A mower's cutting deck is a folded steel pan, open at its front end. Grass enters low down, through hinged flaps; above them the end must be closed so that stones cannot fly out. Design the closing piece.

Heights in mm from the top of the pan's middle tray, widths from the centreline:
- Pan: 3 thick. Tray between ±181; raised wings out to ±315, tops at +46.
- Its outer bends have a 7 radius. The tray's inner corners have 4.
- Flap hinge: axis at −13, lying 13 behind the pan's front end, 6.3 in radius.
- The piece must cover the gap between tray and hinge, yet leave the flaps free to hang and grass free to enter.
- Hands touch its edges during cleaning, and it is too large for the tumbler.
- 400 a year.

The closure can be one flat plate welded across the pan's end, so I laser cut it from 3 mm S235, the pan's own thickness and weldable to it without fuss. It needs no folds.

Its upper outline follows the pan: 630 mm wide, 46 mm up at the wings, down to the tray between ±181. Corners of 7 mm outside and 4 mm in the tray match the bends, so the seam runs along a flush edge.

The lower edge is straight, 16 mm below the tray's top. That is 3 mm below the hinge axis, so the plate hides the gap over the hinge while the flaps still hang free behind it. Below that line the front stays open for grass.

The cut edges get a 0.3 mm break, brushed on by hand before welding and coating.

The part in CadQuery (millimetres):

```python
"""Deck front. z = 0 lies 150 below the top of the pan's middle tray; x = 0 is the pan's front end, and the plate lies ahead of it, toward -x."""

import cadquery as cq

EDGE_BREAK = 0.3  # on sheet that a hand meets and that is too large to tumble: brushed on by hand before coating
DECK_T = 3
DECK_HALF = 315
TRAY_HALF = 181
TRAY_Z = 150
WING_Z = 196
LIP_Z = 134
DECK_R = 4


def deck_front_blank():
    half = [(DECK_HALF, LIP_Z), (DECK_HALF, WING_Z), (TRAY_HALF, WING_Z), (TRAY_HALF, TRAY_Z)]
    return (
        cq.Workplane("YZ")
        .polyline(half + [(-y, z) for y, z in half[::-1]])
        .close()
        .extrude(-DECK_T)
        .edges("|X")
        .edges(">Z")
        .fillet(DECK_R + DECK_T)
        .edges("|X")
        .filter(lambda e: e.Center().z < TRAY_Z + 1)
        .fillet(DECK_R)
    )


blank = deck_front_blank()

result = blank.faces("<X or >X").edges().chamfer(EDGE_BREAK)
```
